On the side of a linear table's carriage, a housing must join the moving cables to the carriage's leads; 400 a year. Datum is the carriage's centre, with z from the bed. The 200 mm long carriage has its side at y = 74 and a tongue 110 mm wide reaching y = 85, with underside z = 57 and M4 threads at x = ±36, ±48, y = 80.5. Leads arrive under the tongue at x = 0 in a channel 36 mm wide. The base below reaches y = 75, z = 55, and payloads may overhang at z = 70. Inside go a 75 × 23 mm circuit board with 5 mm high plugs, a 22 × 9 × 9 mm power plug at 230 V, and an earth screw. A nine-pole D-sub socket faces outwards. From +x come a 42 mm wide cable chain and two flat cables, 12 × 4 mm, at y = 101 ± 8.7, z = 57.5. From below, a 2 mm lid with four M3 screws closes the room, and a 3 mm plate with six M3 screws clamps the flat cables.

The housing holds mains wiring and carries the chain's end, so it is metal and can be earthed. At 400 a year I mill it from 6061 flat bar.

Nearly every hollow opens downwards, so one set-up cuts most of it, with 3.2 mm inside corners. The top is pierced only by screw holes and lies at z = 69.5 mm, so an overhanging load never bears on it.

A 4 mm ledge slips under the tongue for the four M4 screws. It begins at y = 76.5 mm, 1.5 mm clear of the base.

The room is 12 mm deep under a 4.5 mm roof. Bosses 2.5 mm high hold the board off the metal and take the earth screw. The lead channel is open below, so leads go in with their plugs on.

At the +x end, two channels 3.5 mm deep squeeze the 4 mm cables, and a recess beside them takes the chain's bracket. The D-sub is sunk 7 mm into the side, on a 4 mm wall.

The part in CadQuery (millimetres):

```python
"""Cable housing."""

import math
import cadquery as cq

BOTH = (-1, 1)
PITCH = {2: 0.4, 2.5: 0.45, 3: 0.5, 4: 0.7, 5: 0.8, 6: 1}  # ISO 261 coarse threads
CLEAR = {2: 2.4, 2.5: 2.9, 3: 3.4, 4: 4.5, 5: 5.5, 6: 6.6}  # ISO 273 medium clearance holes
RUN_OUT = 2  # pitches of drilled hole under a blind thread
POINT = 140  # angle of a drill's point


def pair(*values):
    return sorted(s * v for v in values for s in BOTH)


def grid(xs, ys):
    return [(x, y) for x in xs for y in ys]


CAR_L, CAR_W, TOP_Z, PLATE_Z = 200, 148, 70, 57
TONGUE_L, TONGUE_Y, TONGUE_R, TONGUE_ROOT = 110, 85, 6, 3.2
SMALL_X, SMALL_Y = (12, 20, 28), (81, 93)  # M2 holes for plugs and ties
WAY_W = 36
WAY_Z = 61.8
SEAM = 0.2
HOUSING_Y, HOUSING_Z = 128, 53
HOUSING_TOP = TOP_Z - 0.5  # just under the payload face, so that an overhanging load never bears on it
LEDGE_Y = 76.5
ROOM_X, ROOM_Y, ROOM_Z, ROOM_R = (-92, 52), (88, 124), 65, 3.2
JOINT_SCREWS = grid(pair(36, 48), [80.5])
LID_THREAD = 7
LUG_R = 4
LID_SCREWS = [(-96, 90), *grid((-96, -51, 44), [123.5])]
CARD_Z = 62.5
BOSS_D = 6
CARD_THREAD = 4.5
CARD_SCREWS = [(-32, 104), (12, 104)]
EARTH_STUD, EARTH_THREAD = (-50, 97.3), 4.6
USER_AT = (-72, 59.3)
USER_Y, USER_WALL, USER_RECESS = 121, 4, (33, 67)  # the socket is sunk into the side: width and top of its recess
CHAIN_Y = 101
CHAIN_W = 42
CHAIN_H = 16
MOVING_PIVOT = (109, 57.5)
CORE_GRIPPED = 3.5
RIBBON_Y, RIBBON_W = [CHAIN_Y + y for y in pair(8.7)], 12.4
GRIP_Y = [CHAIN_Y + k * 17.5 for k in (-1, 0, 1)]
SADDLE_X = (57, 89)
SADDLE_W = 46
SADDLE_Z = MOVING_PIVOT[1] - CORE_GRIPPED / 2
SADDLE_SCREWS = grid((62, 84), GRIP_Y)
HANGER_Z = MOVING_PIVOT[1] + CHAIN_H / 2
HANGER_SCREWS = grid([94.5], GRIP_Y[::2])
SHELL_E = (30.8, 25, 17, 19.3)
DSUB_BACK_W = 10.6
USER_JACKS = grid([USER_AT[0] + s for s in pair(SHELL_E[1] / 2)], [USER_AT[1]])


def slab(xs, ys, zs):
    size = [b - a for a, b in (xs, ys, zs)]
    return cq.Workplane("XY").box(*size, centered=False).translate((xs[0], ys[0], zs[0]))


def about(middle, size):
    return middle - size / 2, middle + size / 2


def pins(spots, z, d, height):
    return cq.Workplane("XY", origin=(0, 0, z)).pushPoints(spots).circle(d / 2).extrude(height)


def tap(body, spots, z, m, depth):
    """A blind thread with its drilled run-out."""
    thread_r, drill_r = m / 2, (m - PITCH[m]) / 2
    end = depth + RUN_OUT * PITCH[m]
    tip = end + drill_r / math.tan(math.radians(POINT / 2))
    tool = (
        cq.Workplane("XZ")
        .polyline([(0, 0), (thread_r, 0), (thread_r, depth), (drill_r, depth), (drill_r, end), (0, tip)])
        .close()
        .revolve(360, (0, 0), (0, 1))
    )
    for x, y in spots:
        body = body.cut(tool.translate((x, y, z)))
    return body


def corners(body, *points):
    """The upright edges of a body at the given points."""
    edges = body.edges("|Z").vals()
    return body.newObject(
        [min(edges, key=lambda e: math.dist((e.Center().x, e.Center().y), p)) for p in points]
    )


def plate_outline(grow=0):
    """The carriage's top with the tongue that carries the wires out to the cable housing."""
    x, root, end = TONGUE_L / 2 + grow, CAR_W / 2 + grow, TONGUE_Y + grow
    plate = (
        cq.Workplane("XY", origin=(0, 0, PLATE_Z))
        .polyline([
            (-CAR_L / 2, -CAR_W / 2), (CAR_L / 2, -CAR_W / 2), (CAR_L / 2, root), (x, root),
            (x, end), (-x, end), (-x, root), (-CAR_L / 2, root),
        ])
        .close()
        .extrude(TOP_Z - PLATE_Z)
    )
    plate = corners(plate, (-x, end), (x, end)).fillet(TONGUE_R + grow)
    return corners(plate, (-x, root), (x, root)).fillet(TONGUE_ROOT - grow)


def housing_room():
    """The hollow for board and plugs, with two lugs for the lid's screws."""
    (first, y), (second, _) = LID_SCREWS[2:]
    left, right = first + LUG_R, second - LUG_R
    user_y, lug_y = USER_Y - USER_WALL, y - LUG_R
    outer = [
        (ROOM_X[0], ROOM_Y[0]), (ROOM_X[1], ROOM_Y[0]), (ROOM_X[1], lug_y),
        (right, ROOM_Y[1]), (left, ROOM_Y[1]), (ROOM_X[0], user_y),
    ]
    inner = [(right, lug_y), (left, user_y)]
    room = (
        cq.Workplane("XY", origin=(0, 0, HOUSING_Z))
        .polyline([*outer[:3], inner[0], *outer[3:5], inner[1], outer[5]])
        .close()
        .extrude(ROOM_Z - HOUSING_Z)
    )
    room = corners(room, *outer).fillet(ROOM_R)
    return corners(room, *inner).fillet(1)


housing = (
    slab((-CAR_L / 2, CAR_L / 2), (CAR_W / 2 + SEAM, HOUSING_Y), (HOUSING_Z, HOUSING_TOP))
    .cut(plate_outline(SEAM))
    .cut(slab((-CAR_L, CAR_L), (0, LEDGE_Y), (HOUSING_Z, PLATE_Z)))
    .cut(housing_room())
    .union(pins([*CARD_SCREWS, EARTH_STUD], CARD_Z, BOSS_D, ROOM_Z - CARD_Z))
    .cut(slab(about(0, WAY_W), (LEDGE_Y, ROOM_Y[0]), (HOUSING_Z, WAY_Z)))  # open below, for the leads with their plugs on
)

# saddle, ribbon channels and the end of the chain
recess_y = about(CHAIN_Y, SADDLE_W + 1)
housing = housing.cut(
    slab((SADDLE_X[0], CAR_L), recess_y, (HOUSING_Z, SADDLE_Z)).edges("|Z").fillet(ROOM_R)
)
for y in RIBBON_Y:
    channel = slab(
        (ROOM_X[1] - 3 * ROOM_R, CAR_L / 2 + 2 * ROOM_R),
        about(y, RIBBON_W),
        (HOUSING_Z, SADDLE_Z + CORE_GRIPPED),
    )
    housing = housing.cut(channel.edges("|Z").fillet(ROOM_R))
housing = housing.cut(
    slab((SADDLE_X[1], CAR_L), about(CHAIN_Y, CHAIN_W + 1), (HOUSING_Z, HANGER_Z)).edges("|Z").fillet(ROOM_R)
)

# user socket
user_recess = slab(about(USER_AT[0], USER_RECESS[0]), (USER_Y, HOUSING_Y), (HOUSING_Z - 3, USER_RECESS[1]))
user_opening = slab(
    about(USER_AT[0], SHELL_E[3] + 0.6), (USER_Y - USER_WALL, USER_Y), about(USER_AT[1], DSUB_BACK_W + 0.6)
)
housing = (
    housing.cut(user_recess.edges("|Y").fillet(2.1))
    .cut(user_opening.edges("|Y").fillet(2.1))
    .cut(cq.Workplane("XZ", origin=(0, USER_Y, 0)).pushPoints(USER_JACKS).circle(3 / 2).extrude(USER_WALL))
)

# screw holes
housing = (
    housing.cut(pins(JOINT_SCREWS, HOUSING_Z, CLEAR[4], PLATE_Z - HOUSING_Z))
    .cut(pins(SADDLE_SCREWS + HANGER_SCREWS, SADDLE_Z, 3, TOP_Z))
    .cut(pins(grid(SMALL_X, SMALL_Y[1:]), ROOM_Z, 2, TOP_Z))
)
housing = tap(housing, LID_SCREWS, HOUSING_Z, 3, LID_THREAD)
housing = tap(housing, CARD_SCREWS, CARD_Z, 2.5, CARD_THREAD)
housing = tap(housing, [EARTH_STUD], CARD_Z, 3, EARTH_THREAD)

result = housing
```
